- Fixed half of the turning wrist in a forearm prosthesis.
- Datum: its front face, z toward the elbow.
- Collar around it: bore 52 mm to z 2.5, then 43.2 mm to z 6.5; five M2 threads on a 23.6 mm radius, screwed from the front.
- Two ball bearings, 20 x 27 x 4 mm, at z 0 to 4 and 25 to 29, carry the turning sleeve. The front one is already on the sleeve when it enters.
- Six M5 x 12 ball plungers on an 18 mm radius, balls to the front.
- Plug holder, bore 30.2 mm, over the rear end; two opposed M2 screws at z 21.5.
- Load: 100 N across, 122 mm before the front bearing: 590 N on that bearing, 490 N on the rear one. Also 200 N pull forward.
- 200 a year.

The part is round apart from its holes, so I turn it from 6061 and drill on the mill. Steel would add weight where the stress is low.

A bore of 25.4 mm between the seats leaves each bearing a 0.8 mm shoulder. The seats differ on purpose. The front one is 27.01 mm, so the bearing that arrives on the sleeve slides in; the rear one is 26.98 mm and grips.

Outside there are three steps. A 2.5 mm flange takes the collar screws. The pull puts 40 N on each, and the load across up to about 2 x 12 N m / (5 x 23.6 mm) = 200 N. A 43 mm body, 7 mm deep from the front face, gives the plungers their thread and leaves 1 mm outside it. Behind that the tube drops to 30 mm, which keeps 1.5 mm round the rear bearing and fits the plug holder.

The model, in CadQuery:

```python
"""Rotator housing. Its front face, the datum, lies at z 8 here; z runs toward the elbow."""

import cadquery as cq

LEAD = 0.3  # lead-in of bores and shaft ends
FINE = 0.01
LIGHT = 0.02
RUN = 0.05  # play of running fits
CLEAR = {2: 2.2, 2.5: 2.7, 3: 3.2}
HOUSING_FACE, HOUSING_FLANGE, HOUSING_END = 8, 10.5, 37
COLLAR_BOLTS = (23.6, 5, 36)  # radius, count, first angle
WRIST_BEARING, WRIST_BEARING_X = (20, 27, 4), (HOUSING_FACE, 33)
HOUSING_OUT = [HOUSING_FACE, (52 - RUN, HOUSING_FLANGE), (43, 15), (30, HOUSING_END)]
HOUSING_IN = [HOUSING_FACE, (27 + FINE, HOUSING_FACE + WRIST_BEARING[2]), (25.4, WRIST_BEARING_X[1]), (27 - LIGHT, HOUSING_END)]
HOLDER_SCREW_Z = 29.5
DETENT_R = 18
PLUNGERS = 6
PLUNGER_D = 5
TAP_LEAD = 0.1

flange_r, shoulder_r, barrel_r = (d / 2 for d, _ in HOUSING_OUT[1:])
front_r, bore_r, back_r = (d / 2 for d, _ in HOUSING_IN[1:])
shoulder_z = HOUSING_OUT[2][1]
front_z, back_z = HOUSING_IN[1][1], HOUSING_IN[2][1]

# The turned piece, with a lead-in on each outer edge and bore mouth
housing = (
    cq.Workplane("XZ")
    .polyline([
        (flange_r - LEAD, HOUSING_FACE),
        (flange_r, HOUSING_FACE + LEAD),
        (flange_r, HOUSING_FLANGE - LEAD),
        (flange_r - LEAD, HOUSING_FLANGE),
        (shoulder_r, HOUSING_FLANGE),
        (shoulder_r, shoulder_z - LEAD),
        (shoulder_r - LEAD, shoulder_z),
        (barrel_r, shoulder_z),
        (barrel_r, HOUSING_END - LEAD),
        (barrel_r - LEAD, HOUSING_END),
        (back_r + LEAD, HOUSING_END),
        (back_r, HOUSING_END - LEAD),
        (back_r, back_z),
        (bore_r + LEAD, back_z),
        (bore_r, back_z - LEAD),
        (bore_r, front_z + LEAD),
        (bore_r + LEAD, front_z),
        (front_r, front_z),
        (front_r, HOUSING_FACE + LEAD),
        (front_r + LEAD, HOUSING_FACE),
    ])
    .close()
    .revolve(360, (0, 0, 0), (0, 1, 0))
)

# Collar bolts
bolt_r, bolt_count, bolt_first = COLLAR_BOLTS
housing = (
    housing.faces("<Z").workplane(origin=(0, 0, 0))
    .polarArray(bolt_r, bolt_first, 360, bolt_count)
    .hole(CLEAR[2], HOUSING_FLANGE - HOUSING_FACE)
)

# Detent plungers
housing = (
    housing.faces("<Z").workplane(origin=(0, 0, 0))
    .polarArray(DETENT_R, 0, 360, PLUNGERS)
    .cskHole(PLUNGER_D, PLUNGER_D + 2 * TAP_LEAD, 90, shoulder_z - HOUSING_FACE)
)

# Holder screws, one from each side
for plane, y in (("XZ", -barrel_r), ("ZX", barrel_r)):
    housing = (
        housing.copyWorkplane(cq.Workplane(plane, origin=(0, y, HOLDER_SCREW_Z)))
        .pushPoints([(0, 0)])
        .cskHole(2, 2 + 2 * TAP_LEAD, 90, 2.5)
    )

result = housing
```
